Between each wheel's bearing housing and its reducer we need a piece that centres the reducer and keeps the axle's bearing in. Zero is the housing's inner face; inward is toward the reducer.

The housing is 84 mm across with a 52.02 mm bore. A 6205 bearing (25 x 52 x 15) starts 3 mm inside it, and its outer ring must be free to float a little. The reducer's face lies 10 mm inward of zero. It has a 50 mm spigot, 3 mm high, and four M5 threads on a 70 mm circle; long screws come through the housing. A 30 mm output sleeve and the axle turn in the middle. At worst the reducer reacts with 70 N m. A seal further out keeps water away. The year's need is 600.

Every function here is round and concentric, so the piece is turned from 6061 bar in two chuckings, then drilled in a jig.

The disc is 83 mm across and 10 mm thick, filling the distance between the faces. On the reducer's side a 50.03 mm recess, 3.5 mm deep, takes the spigot without bottoming. On the other side a 51.94 mm nose enters the housing's bore by 2.85 mm. It stops 0.15 mm short of the bearing, so tolerances can't pinch it, yet the ring can't wander.

The 44 mm bore leaves a rim about 4 mm wide to face the outer ring, and clears the turning parts. Four 5.5 mm holes pass the screws. The 70 N m reaction is 70 / 0.035 / 4 = 500 N at each; at a friction of 0.15 a clamp force of 3.3 kN a screw holds it.

The model, in OpenSCAD:

```openscad
// Centres the reducer and shuts the bearings in. z runs outward along the axle;
// the housing's inner face, the brief's zero, is at z = 132.

$fn = 180;

CLEAR_5 = 5.5;
B6205 = [25, 52, 15];
AXLE_BEARINGS = [135, 170];
END_FLOAT = 0.15;  // of the axle, so that no sum of tolerances pinches its bearings
HOUSING_D = 84;
HOUSING_START = 132;
REDUCER_FACE = 122;
SERVO_HOLES_R = 35;
SERVO_SPIGOT = 50;

edge = 0.5;  // lead-in chamfer on every outer corner
eps = 0.01;

// Points evenly spaced on a circle.
module ring(r, count, start = 0) {
    for (k = [0 : count - 1])
        rotate([0, 0, start + 360 * k / count])
            translate([r, 0, 0])
                children();
}

// Half section of the flange: x is the radius, y the height along the axle.
module half_section() {
    end = AXLE_BEARINGS[0] - END_FLOAT;
    rim = (HOUSING_D - 1) / 2;
    seat = (B6205[1] - 0.06) / 2;
    spigot = (SERVO_SPIGOT + 0.03) / 2;
    step = REDUCER_FACE + 3.5;
    inner = 44 / 2;

    polygon([
        [rim - edge, REDUCER_FACE],
        [rim, REDUCER_FACE + edge],
        [rim, HOUSING_START - edge],
        [rim - edge, HOUSING_START],
        [seat, HOUSING_START],
        [seat, end - edge],
        [seat - edge, end],
        [inner + edge, end],
        [inner, end - edge],
        [inner, step + edge],
        [inner + edge, step],
        [spigot, step],
        [spigot, REDUCER_FACE + edge],
        [spigot + edge, REDUCER_FACE]
    ]);
}

module reducer_flange() {
    difference() {
        rotate_extrude() half_section();
        ring(SERVO_HOLES_R, 4, 45)
            translate([0, 0, REDUCER_FACE - eps])
                cylinder(d = CLEAR_5, h = HOUSING_START - REDUCER_FACE + 2 * eps);
    }
}

reducer_flange();
```
